Wires for two small motors, a bundle of about 8 mm, run along the axis of a robot's forearm, through a hollow reducer shaft that spins at up to 3,400 rpm. They must never touch it, and the gear grease must never reach them.

Positions in mm, backward from the front face of the forearm's steel flange:

- Flange: bore Ø22, from 0 to 11.5. It turns ±180° at up to 410°/s, and the part turns with it.
- Spinning shaft and its gear: bore Ø21, from 13 to 74.5.
- Lip seal 20 × 28 × 6 in a fixed wall, from 80 to 86, then a Ø22 opening to 90. The part enters this seal blind, when the flange is fitted.
- The wires twist and slide slightly at both ends.
- In front of the flange there is an open bore of Ø52.
- 1,500 a year.

A tube fixed to the flange separates the wires from the spinning shaft. The 21 mm bore round it allows Ø20 outside, which leaves 0.5 mm all round. A Ø16 bore then gives a 2 mm wall and twice the bundle's width, so the wires can twist freely.

The tube is held at one end only, and its seal sits some 70 mm behind the seat. Press seat and seal track are therefore ground true to each other. The steel is 16MnCr5, case-hardened so that the lip won't wear a groove.

The seat is 22.04 mm for a press fit in the flange, and a Ø26 collar sets the depth. The tail ends at 91, past the seal and its opening, so the wires leave on the dry side. It starts with a cone 3 mm long that drops 1 mm in radius, which opens the lip when nobody can see it. Both mouths of the bore are chamfered and tumbled round to spare the wires.

CAD program (OpenSCAD, mm):

```openscad
// Cable liner, drawn along z, which points forward; the flange's front face, the brief's zero, lies at z = 213.

$fn = 96;

ROLL_SEAT_X = 180;
GEAR_WALL = [126, 133];  // between the wiring and the grease of the roll's gears
LINER_SEAL = [20, 28, 6];  // track, seat and width of the seal in that wall
LINER_SHOULDER = 4;  // the metal behind it
COLLAR_SEAT = 213;

LINER_BOSS_X = GEAR_WALL[1] - LINER_SEAL[2] - LINER_SHOULDER;
ROLL_OUTPUT_X = ROLL_SEAT_X + 19;
LINER_SEAT = 22;
LINER_SEAT_X = ROLL_OUTPUT_X + 2.5;

EDGE = 0.5;  // chamfer of the sharp edges
SEAL_LEAD = [1, 3];  // rise and run of the cone that leads into the seal
START = LINER_BOSS_X - 1;
END = COLLAR_SEAT + 3;

track_r = LINER_SEAL[0] / 2;
seat_r = (LINER_SEAT + 0.04) / 2;
collar_r = 26 / 2;
bore_r = 16 / 2;

module cable_liner() {
    rotate_extrude()
        polygon([
            // seal track
            [track_r - SEAL_LEAD[0], START],
            [track_r, START + SEAL_LEAD[1]],
            [track_r, LINER_SEAT_X],
            // press seat
            [seat_r - EDGE, LINER_SEAT_X],
            [seat_r, LINER_SEAT_X + EDGE],
            [seat_r, COLLAR_SEAT],
            // collar
            [collar_r - EDGE, COLLAR_SEAT],
            [collar_r, COLLAR_SEAT + EDGE],
            [collar_r, END - EDGE],
            [collar_r - EDGE, END],
            // bore
            [bore_r + EDGE, END],
            [bore_r, END - EDGE],
            [bore_r, START + EDGE],
            [bore_r + EDGE, START]
        ]);
}

cable_liner();
```
